A dredging auger feeds sludge from both ends toward its middle. Its right half carries a left-handed screw, built up from three equal pieces welded end to end on a tube. Design that piece.

- Tube: 89 outside diameter, stainless 304.
- Each piece covers half a turn and advances 64 mm along the axis, where the next begins.
- The nearest wall of the hood is 109 mm from the auger's axis. The screw should sweep close to it without touching, allowing for weld distortion.
- Auger torque: 240 N·m, 290 when a stone stalls it, in either direction.
- Wet silt, gravel and stones.
- 120 a year. The shop has a laser and a press, and can afford one simple forming tool.

Half a turn is short enough to press from a flat blank in one go, and it slides onto the tube from the end. The blank is a ring sector of 10 mm 304 sheet. Along the tube a half turn measures √(140² + 64²) = 154 mm, along the rim 321. With a width of 55.4 that gives an inner radius of about 51 for the flat sector.

Pressed, the inner edge lies at 44.6 from the axis, 0.1 off the tube, ready to weld. The rim lies at 100, which leaves 9 mm to the hood's wall for distortion and small gravel. The pitch is 128, twice the advance of one piece.

The piece turns through 0.497 of a turn, not a full half. The missing part opens a gap of nearly 2 mm at the rim between neighbours, which the weld fills from both faces once their edges are ground to a bevel. 304 welds to the tube without a change of filler.

A stall sets the sheet's thickness. A stone caught at the rim takes 290 / 0.1 = 2900 N round the axis, and with the rim's slope of 11.5° and friction of 0.3 (16.7°) the blade presses on it with 2900 / tan 28.2° = 5400 N along the axis. Spread over a root twice as long as the blade is wide, that bends 4 mm sheet at 3 × 5400 / 4² = 1010 MPa; 304 yields at about 210, so a 4 mm blade folds. In 10 mm sheet it is 3 × 5400 / 10² = 160 MPa, and the blade is welded to the tube along both faces to carry it. Along the axis the sheet measures about 10.5. Of this, 6.3 lies behind the screw's starting line, toward the auger's middle, since the last piece ends only 6 mm from the hood's end plate.

The model, in CadQuery:

```python
"""Left flight."""

import cadquery as cq

AUGER_D = 200
AUGER_TUBE = 89
FLIGHT_PITCH = 128


def flight_face(inner, outer, left, turn):
    """Part of a screw surface about z, through the x axis."""
    edges = [
        cq.Wire.makeHelix(FLIGHT_PITCH, FLIGHT_PITCH * turn, r, lefthand=left).Edges()[0]
        for r in (inner, outer)
    ]
    return cq.Face.makeRuledSurface(*edges)


FLIGHT_RISE, FLIGHT_TURN = 10.5, 0.497  # the sheet's thickness along the axis; half a turn less the weld's gap
FLIGHT_BACK = 6.3  # so much of that thickness lies toward the auger's middle, clear of the hood's end plate
left = True

face = flight_face(AUGER_TUBE / 2 + 0.1, AUGER_D / 2, left, FLIGHT_TURN)
blade = cq.Solid.extrudeLinear(face, cq.Vector(0, 0, FLIGHT_RISE))

result = cq.Workplane(obj=blade).translate((0, 0, -FLIGHT_BACK))
```
